Please design the belly of a small folding quadcopter, 100,000 a year. Datum in mm: centre of the four rotors, ground at z 0, x left, y to the tail.

The roof meets it at z 7, 65 wide and 132.6 long. Screws join them at (±27, ±51) and (±10.5, ±57.5). Arms with 5.12 bores turn about the first four, undersides at z 2.9, from 13° beyond square inward by 114° at the front and 102° at the rear. Notches 0.7 deep under each arm mark both ends, where it must stay put. A spur 7 wide under the arm reaches 6.2 from the pivot. Someone may push an open arm past its end with 8 N, 42.5 out.

A 20 x 65.4 battery enters from below at y 4, up to z 13.35. Its two latches, 18 wide at y 16, catch on top of the belly's floor with barbs out to x ±12.8, and their finger grips, 13.4 wide, reach x ±15.9. A 19.4 x 83 board lies at z 18, screwed down at (4, -9.5), (0, -28.6) and (0, 27.5); its battery socket, 7.6 x 5.2, hangs down to z 13.5 at y 33.6. A 1.0 antenna crosses the nose at y -54.8, z 19.5. The camera tilts 30° on 2.5 pins at y -61.3, z 11.1.

The shell is mostly a set of seats, so I mould it in ABS, with belly, battery bay and screw wells in the cavity and everything else on the core.

Hollow columns, 5.0 mm at the top, take the screws from below. The outer four are also the arms' pivots. Spine walls 1.05 mm thick stiffen the waist, and their ends stop the folded arms. The battery's latches interrupt these walls from y 6.6 to 25.4, and between y 9 and 23 the bay's 1.0 mm roof is all that joins front to rear, so there the screwed-on top must carry the bending. The bay's roof carries the board's bosses and rests.

To hold the arms I cut four fingers free in the 1.7 mm floor, 14.5 x 5.2 mm, each with a ridge for the notches. Each stays bent by 0.3 mm, so it presses with about 1.7 N at both ends.

The 8 N push goes into a toe on the floor, 4.4 mm and more from the pivot. It meets the spur's side over 1.8 x 1.3 mm: 8 x 42.5 / 5.3 = 64 N, or 27 MPa, within ABS's strength.

Two half-round cradles take the camera's pins, and a sloping sill stops its tilt.

CAD program (build123d, mm):

```python
"""Lower shell."""

import math
from functools import cache
from build123d import *

BELLY, FLOOR, SEAM, DECK = 1.0, 2.7, 7.0, 14.4  # underside, top of the floor, joint of the shells, top of the battery bay
WALL, DRAFT, LEAD_IN = 1.0, 0.6, 0.3
SIDE, SIDE_LEAN, EDGE_R = 32.5, 1.2, 1.0  # half width at the seam; the flanks lean in from there, and blend into roof, nose and tail
CROWN = [(66.3, 6), (66.0, 12.5), (64.8, 18.3), (60.6, 23.5), (54.5, 26.4), (44, 28.2), (25, 29.1), (0, 29.3)]  # (y, z) on the middle line
FLANK = [(59.8, 6), (59.5, 12.5), (58.4, 17.2), (55.3, 21.0), (50, 22.8), (41, 23.7), (23, 24.4), (0, 24.6)]  # (y, z) at the flank
CHIN = (11.0, 3.6)  # nose and tail tuck under by so much: on the middle line, at the flank
NOTCH_W = 9.4
WAIST = [(34, -44.8), (15, -44.4), (11.7, -41), (11.7, -30), (13.5, -30), (13.5, 0), (15.4, 4.5), (15.4, 27.5), (17.3, 36.2), (23.5, 42.5), (34, 45.4)]
SPINE_X, RIB = 11.0, 1.05  # middle line of the spine's walls, and their thickness at the joint
FRONT_WING = [(SPINE_X, -42.3), (14, -45.6), (20.5, -45.8)]
REAR_WING = [(SPINE_X, 38.5), (13.5, 42.6), (17.5, 45.2), (21.2, 45.8)]
LIP_W, LIP_H = 1.0, 0.7
COLUMN_D, BOSS_D, SPIGOT = 5.0, 3.0, 0.8
END_SCREW = (10.5, 57.5)
PILOT_D = 1.1
CLEAR_D = 1.5
WELL_D = 3.0
BOARD_SCREW_L = 4.0
SCREW_SEAT = 12.2
PIVOT_X = 27.0
PIVOT_Y = 51.0
ARM_Z = 8.0
SWEEP, FRONT_FOLD, REAR_FOLD = 13.0, 114.0, 102.0  # the front arms go in first, and deeper, so that the blades pass 0.6 apart
FINGER_L, FINGER_W, SLIT = 14.5, 5.2, 0.9  # the detent's finger, 5.6 N a mm at its ridge
DETENT_OUT = 5.2
DETENT_CREST = 0.4
DETENT_RISE = 0.55
PRELOAD = 0.3  # the ridge is drawn so far into the notch's flank: 1.7 N hold the arm's eye up against the roof and the arm against its stop
STOP_FROM, STOP_TO, STOP_T, STOP_TOP = 3.2, 5.4, 1.4, 9.5  # the open arm's stop, measured along the arm
SPUR_W, SPUR_TO, TOE_FROM, TOE_H = 7.0, 6.2, 4.4, 1.5  # a spur under the arm's root meets the stop's toe, so that a push on the pod goes straight into the floor
TUBE_D = 10.0
EYE_D = 10.8
EYE_BOTTOM = -5.1
POST_DRAFT = 0.5
CAMERA_Y, CAMERA_Z, TILT = -61.3, 11.1, 30.0
DRUM_W = 8.8
BEZEL_D = 8.0
TRUNNION_D, CRADLE_T, HEEL_Y, HEEL_Z = 2.5, 1.1, 6.0, -4.4
RING_GAP = 0.8
HOLDER_W = 20.0
HOLDER_L = 65.4
HOLDER_Y = 4.0
CEILING = DECK - WALL
BAY_PLAY = 0.3
LATCH_Y = 16.0
LATCH_W = 18.0
LATCH_HOLE_X = 12.35
GRIP_W = 13.4
GRIP_X = 15.9
PLUG_Y = 33.6
PLUG_W = 6.0
PLUG_T = 3.6
SOCKET_WALL = 0.8
BOARD_T = 0.8
BOARD_Z = 18.0
BOARD_HOLES = [(4.0, -9.5), (0, -28.6), (0, 27.5)]
BOARD_RESTS, REST_D = [(8.4, -16), (8.4, 21), (8.4, 36.5)], 1.6
ANTENNA_D, FORK_X, FORK_Y, FORK_L, FORK_Z = 1.0, 6.0, -54.8, 3.0, 19.5  # a fork holds the antenna across the nose, 16 ahead of the flight board's copper
CORNERS = {"front left": (1, -1), "rear left": (1, 1), "rear right": (-1, 1), "front right": (-1, -1)}
PIVOTS = [(sx * PIVOT_X, sy * PIVOT_Y) for sx, sy in CORNERS.values()]
COLUMNS = PIVOTS + [(sx * END_SCREW[0], sy * END_SCREW[1]) for sx, sy in CORNERS.values()]
BAY_W, BAY_L = HOLDER_W + 2 * BAY_PLAY + 0.3, HOLDER_L + 2 * BAY_PLAY + 0.3
BOARD_TOP = BOARD_Z + BOARD_T
CRADLE_X = (DRUM_W + CRADLE_T) / 2 + RING_GAP


def sin(degrees):
    return math.sin(math.radians(degrees))


def cos(degrees):
    return math.cos(math.radians(degrees))


def tan(degrees):
    return math.tan(math.radians(degrees))


def side_x(z):
    return SIDE - abs(z - SEAM) * tan(SIDE_LEAN)


JAMB_Y = PIVOT_Y + (side_x(ARM_Z) - PIVOT_X) * tan(SWEEP) + TUBE_D / 2 / cos(SWEEP) + 0.05  # end of the flank's recess, which backs up the open arm's stop
FINGER_Y, FINGER_TIP = PIVOT_Y + 0.1, PIVOT_X - 3.65
NOTCH_HALF = (FRONT_FOLD - REAR_FOLD) / 2 + 1  # degrees: each notch takes the front fingers' wider ridge
RIDGE_H = ARM_Z + EYE_BOTTOM - FLOOR + DETENT_RISE + PRELOAD


def pin(d, z0, z1, at=(0, 0), draft=DRAFT):
    """A round boss or hole from its root at z0 to its end at z1, where it is d across."""
    way = Plane((*at, z0), z_dir=(0, 0, z1 - z0))
    return Solid.make_cone(d / 2 + abs(z1 - z0) * tan(draft), d / 2, abs(z1 - z0), way) if draft else Solid.make_cylinder(d / 2, abs(z1 - z0), way)


def grown(points, by):
    """The polygon with each side moved outward."""
    corners = [Vector(*p) for p in points]
    turn = math.copysign(1, sum(a.cross(b).Z for a, b in zip(corners, corners[1:] + corners[:1])))
    normals = [(b - a).normalized().cross(Vector(0, 0, turn)) for a, b in zip(corners, corners[1:] + corners[:1])]
    return [tuple(p + (m + n) * (by / (1 + m.dot(n))))[:2] for p, m, n in zip(corners, normals[-1:] + normals, normals)]


def prism(points, z0, z1, draft=DRAFT, plane=Plane.XY):
    """A drafted rib, pad or pocket from its root at z0 to its end at z1, where it has this outline."""
    ends = ((grown(points, abs(z1 - z0) * tan(draft)), z0), (points, z1))
    return Solid.make_loft([Wire.make_polygon([plane.from_local_coords((*p, z)) for p in outline]) for outline, z in ends], ruled=True)


def oblong(width, length, x=0.0, y=0.0):
    return [(x + a * width / 2, y + b * length / 2) for a, b in ((-1, -1), (1, -1), (1, 1), (-1, 1))]


def strip(path, width):
    """The outline of a wall along the path."""
    points = [Vector(*p) for p in path]
    normals = [(b - a).normalized().cross(Vector(0, 0, 1)) for a, b in zip(points, points[1:])]
    shifts = [(m + n) * (width / 2 / (1 + m.dot(n))) for m, n in zip(normals[:1] + normals, normals + normals[-1:])]
    return [tuple(p + s)[:2] for p, s in zip(points, shifts)] + [tuple(p - s)[:2] for p, s in zip(points, shifts)][::-1]


def both_sides(shape):
    return [shape, shape.mirror(Plane.YZ)]


def four_corners(shape):
    return both_sides(shape) + both_sides(shape.mirror(Plane.XZ))


def body_row(x):
    """The body's half profile at x: it falls away from the middle line as a parabola."""
    return [Vector(*c) + (Vector(*f) - Vector(*c)) * (x / SIDE) ** 2 for c, f in zip(CROWN, FLANK)]


@cache
def hull(inset, bottom):
    """The body below the seam: nose and tail tuck under, most in the middle."""
    sections = []
    for x in (-SIDE - 2, 0, SIDE + 2):
        share = (x / SIDE) ** 2
        y, chin = body_row(x)[0].X - inset, CHIN[0] + (CHIN[1] - CHIN[0]) * share
        arc = [Vector(y - 0.03, SEAM), Vector(y - 0.22 * chin * (1.2 - share), bottom + 0.25 * (SEAM - bottom)), Vector(y - chin + 0.6 * inset, bottom)]
        tail, nose = Edge.make_bezier(*arc), Edge.make_bezier(*[Vector(-p.X, p.Y) for p in arc[::-1]])
        sections.append(Plane.YZ.offset(x) * Wire([tail, Edge.make_line(tail @ 1, nose @ 0), nose, Edge.make_line(nose @ 1, tail @ 0)]))
    return Solid.make_loft(sections)


def plan(inset, z0, z1):
    """The body's outline at the seam, moved inward, from z0 to z1."""
    with BuildPart() as slab:
        with BuildSketch(Plane.XY.offset(z0)):
            with BuildLine():
                middle, corner = CROWN[0][0] - inset, body_row(SIDE + 2)[0].X - inset
                for way in (1, -1):
                    Bezier((-SIDE - 2, way * corner), (0, way * (2 * middle - corner)), (SIDE + 2, way * corner))
                    Line((way * (SIDE + 2), -corner), (way * (SIDE + 2), corner))
            make_face()
        extrude(amount=z1 - z0, dir=(0, 0, 1))
    return slab.part


def between_flanks(inset, z0, z1):
    """The room between the two leaning flanks, from z0 to z1."""
    return prism([(-side_x(z0) + inset, z0), (side_x(z0) - inset, z0), (side_x(z1) - inset, z1), (-side_x(z1) + inset, z1)], -90, 90, 0, Plane.XZ)


def blended(body, z0, z1):
    """The body between the flanks, from z0 to z1, with its edges on them rounded, except along the seam."""
    body = (body & between_flanks(0, z0, z1)).solid()
    return body.fillet(EDGE_R, [edge for edge in body.edges() if min(abs(v.X) for v in edge.vertices()) > SIDE - 1 and abs(edge.center().Z - SEAM) > 0.5])


def spine_wall(front_end=(), rear_end=()):
    return strip([*front_end, *FRONT_WING[::-1], *REAR_WING, *rear_end], RIB)


def trunnion_seats():
    return Solid.make_cylinder(TRUNNION_D / 2 + 0.1, 4 * CRADLE_X, Plane((-2 * CRADLE_X, CAMERA_Y, CAMERA_Z), z_dir=(1, 0, 0)))


def fold_stop(fold):
    """The left rear wing's end, cut square to an arm that has swung so far."""
    along = Vector(cos(SWEEP - fold), sin(SWEEP - fold))
    across = Vector(along.Y, -along.X)
    edge = Vector(PIVOT_X, PIVOT_Y) + across * (TUBE_D / 2 + 0.02)
    corners = [edge + along * a - across * b for a, b in ((3, 0), (9, 0), (9, 3), (3, 3))]
    return prism(grown([tuple(p)[:2] for p in corners], -(ARM_Z - FLOOR) * tan(DRAFT)), DECK + 1, FLOOR)


def open_stop():
    """The buttress that the open left rear arm lies against."""
    face = TUBE_D / 2 + 0.02 + (STOP_TOP - ARM_Z) * tan(DRAFT)
    outline = oblong(STOP_TO - STOP_FROM, STOP_T, (STOP_FROM + STOP_TO) / 2, face + STOP_T / 2)
    return prism(outline, FLOOR - 0.5, STOP_TOP).moved(Location((PIVOT_X, PIVOT_Y, 0), SWEEP))


def stop_toe():
    """The toe of that buttress: it reaches under the arm, to the side of its spur."""
    face = SPUR_W / 2 + 0.05
    outline = oblong(SPUR_TO - TOE_FROM, 2 * STOP_T, (TOE_FROM + SPUR_TO) / 2, face + STOP_T)
    return prism(outline, FLOOR - 0.5, FLOOR + TOE_H).moved(Location((PIVOT_X, PIVOT_Y, 0), SWEEP))


def battery_bay(grow=0.0):
    return prism(oblong(BAY_W - 0.26 + 2 * grow, BAY_L - 0.26 + 2 * grow, 0, HOLDER_Y), 0, CEILING + grow)


def latch_windows():
    return prism(oblong(2 * LATCH_HOLE_X - 0.24, LATCH_W + 2 * BAY_PLAY + 0.2, 0, LATCH_Y), 0, CEILING - 0.02)


def finger_notches():
    """The waist is cut through beside each latch, so that the fingers can follow the battery out."""
    return prism(oblong(2 * GRIP_X + 4, GRIP_W + 2 * BAY_PLAY, 0, LATCH_Y), 0, FLOOR + 1)


def camera_sill():
    """The notch in the chin, whose sloping floor stops the lens barrel."""
    return Pos(0, CAMERA_Y, CAMERA_Z) * Rot(TILT, 0, 0) * prism(oblong(NOTCH_W, 12, 0, -8.5), 4, 0.07 - BEZEL_D / 2, 1)


def detent_ridge(first, last, width, height, z):
    """A radial ridge with flanks of 45 degrees and its crest at z + height. Its two flanks are turned apart, to the angles first and last."""
    foot = width / 2 + height + 0.2
    corners = ((first, -foot, z - 0.2), (last, foot, z - 0.2), (last, width / 2, z + height), (first, -width / 2, z + height))
    return Solid.make_loft([Wire.make_polygon([Vector(r, y, h).rotate(Axis.Z, angle) for angle, y, h in corners]) for r in (COLUMN_D / 2 - 0.5, EYE_D / 2 + 0.5)], ruled=True)


def finger():
    return prism(oblong(2 * FINGER_L, FINGER_W, FINGER_TIP - FINGER_L, FINGER_Y), -1, FLOOR + 2, 0)


def finger_ridge(fold):
    """The left rear ridge: one flank holds the arm open and the other folded, so it is wider by what the arm swings further."""
    lead = 180 + SWEEP + NOTCH_HALF
    ridge = detent_ridge(lead - fold + REAR_FOLD, lead, DETENT_CREST, RIDGE_H, FLOOR) & pin(2 * DETENT_OUT, 0, FLOOR + 2)
    return Pos(PIVOT_X, PIVOT_Y) * ridge & finger()


def within_chin(ribs):
    """Ribs that stand on the sloping chin end inside its wall."""
    room = hull(WALL / 2, FLOOR - WALL) + prism(oblong(90, 160), SEAM - 0.2, 36, 0)
    return [rib & room for rib in ribs]


@cache
def make_lower_shell():
    with BuildPart() as shell:
        add(blended(hull(0, BELLY - 0.1), BELLY, SEAM + 1))
        # Lip inside the top shell's nose and tail, and the tray within
        add(plan(WALL + 0.25, SEAM, SEAM + LIP_H) & prism(oblong(2 * PIVOT_X, 160), SEAM - 1, SEAM + 2, 0))
        add([hull(WALL + 0.25 + LIP_W + 0.1, FLOOR) & prism(oblong(2 * (SIDE - WALL) - 0.3, 160), SEAM + 3, 2), plan(WALL + 0.25 + LIP_W, SEAM, SEAM + 2)], mode=Mode.SUBTRACT)
        add(prism(oblong(90, 2 * JAMB_Y), SEAM + 3, FLOOR, 2), mode=Mode.SUBTRACT)
        add(both_sides(prism(WAIST, 0, SEAM, 0)), mode=Mode.SUBTRACT)
        # Spine walls, whose ends stop the folded arms, the open arms' stops, and the battery bay
        wall = prism(spine_wall([(22.5, FRONT_WING[-1][1])], [(23, REAR_WING[-1][1])]), FLOOR - 0.5, DECK)
        add(both_sides(wall - fold_stop(REAR_FOLD) - fold_stop(FRONT_FOLD).mirror(Plane.XZ)))
        add(within_chin(four_corners(open_stop())))
        add(within_chin(four_corners(stop_toe())))
        add(prism(oblong(2 * SPINE_X, BAY_L + 2 * WALL - 0.26, 0, HOLDER_Y), FLOOR - 0.5, DECK))
        add([battery_bay(), latch_windows(), finger_notches()], mode=Mode.SUBTRACT)
        add(prism(oblong(PLUG_W + 2 * SOCKET_WALL + 0.6, PLUG_T + 2 * SOCKET_WALL + 0.6, 0, PLUG_Y), CEILING - 1, DECK + 1, 0), mode=Mode.SUBTRACT)
        # Hollow screw columns; the four outer ones are the arms' pivots
        for at in COLUMNS:
            column = pin(COLUMN_D, FLOOR - 0.5, DECK, at, POST_DRAFT)
            add(column.chamfer(LEAD_IN, None, [column.edges().sort_by(Axis.Z)[-1]]))
            add([pin(WELL_D, 0, SCREW_SEAT, at, 0.5), pin(CLEAR_D, 0, DECK, at, 0), pin(BOSS_D + 0.15, DECK + 1, DECK - SPIGOT, at)], mode=Mode.SUBTRACT)
        # Bosses and rests for the board
        add([rest for at in BOARD_RESTS for rest in both_sides(pin(REST_D, DECK - 0.5, BOARD_Z, at))])
        for at in BOARD_HOLES:
            add(pin(BOSS_D, DECK - 0.5, BOARD_Z, at))
            add(pin(PILOT_D, BOARD_Z, BOARD_TOP - BOARD_SCREW_L - 0.5, at, 0), mode=Mode.SUBTRACT)
        # Detent fingers, cut free in the floor, each with a ridge under the arm's eye
        with BuildSketch(mode=Mode.PRIVATE) as window, Locations((FINGER_TIP - (FINGER_L - SLIT) / 2, FINGER_Y)):
            RectangleRounded(FINGER_L + SLIT, FINGER_W + 2 * SLIT, 0.9 * SLIT)
        slit = extrude(window.sketch, FLOOR + 0.1, mode=Mode.PRIVATE)
        add(four_corners(slit - finger()), mode=Mode.SUBTRACT)
        add(both_sides(finger_ridge(REAR_FOLD)) + both_sides(finger_ridge(FRONT_FOLD).mirror(Plane.XZ)))
        # The camera's cradles with a gusset each, its level stop and its notch
        add(within_chin([rib - trunnion_seats() for rib in both_sides(prism(oblong(CRADLE_T, 4.6, CRADLE_X, CAMERA_Y), FLOOR - 0.5, CAMERA_Z - 0.15))]))
        add(within_chin(both_sides(prism(oblong(2.6, WALL, CRADLE_X + 1.3, CAMERA_Y), FLOOR - 0.5, CAMERA_Z - TRUNNION_D + 0.8))))
        add(prism(oblong(4, WALL, 0, CAMERA_Y + HEEL_Y - 0.7), FLOOR - 0.5, CAMERA_Z + HEEL_Z - 0.02))
        add(camera_sill(), mode=Mode.SUBTRACT)
        # The fork that grips the antenna
        add(prism(oblong(WALL, FORK_L, FORK_X, FORK_Y), FLOOR - 0.5, FORK_Z + ANTENNA_D))
        add(prism(oblong(3, ANTENNA_D - 0.05, FORK_X, FORK_Y), FORK_Z + 2, FORK_Z - ANTENNA_D / 2), mode=Mode.SUBTRACT)
    return shell.part


result = make_lower_shell()
```
